The brush module of a floor robot rocks on two steel pins that drop into open saddles on the chassis. Something must close each saddle from above.

- Pin: 4 mm in diameter, level, rocking through 9 degrees. Its top lies 0.1 mm below the saddle's top face.
- The saddle's slot is 4.4 mm wide at the top.
- Saddle top: 7.4 mm wide along the pin. It has two holes for 2.2 mm thread-forming screws, 7 mm either side of the pin's axis.
- Worst load: the robot straddles a door sill and rests on the module, which pushes each pin up with 20 N.
- Fitted by hand, either way round.
- 400,000 a year, two per robot.

A small flat bar does the job: 21 mm long, 7 wide and 2.4 thick, with round ends and two 2.5 mm clearance holes 14 mm apart. It is symmetrical, so it cannot be fitted wrongly.

The load acts midway between the screws. Taken as a simple beam, the bending moment is 20 x 14 / 4 = 70 N mm. The section there is solid, 7 x 2.4 mm, so the stress is 70 / 6.7 = about 10 MPa.

The pin rubs on the underside only when it is pushed up. Acetal takes that without grease and does not wear the steel.

The underside is plain. With 0.1 mm above the pin, a flat face retains it without clamping it, and the module stays free to rock. The cap is moulded, holes included, so nothing is left to drill.

The part in CadQuery (millimetres):

```python
"""Pivot cap."""

import cadquery as cq

CLEAR_22 = 2.5

SIDES = (1, -1)  # the two sides of the pin's axis, along y

ends = [(0, s * 7) for s in SIDES]
cap = (
    cq.Workplane("XY")
    .slot2D(14 + 7, 7, 90)
    .extrude(2.4)
    .pushPoints(ends)
    .circle(CLEAR_22 / 2)
    .cutThruAll()
)

result = cap
```
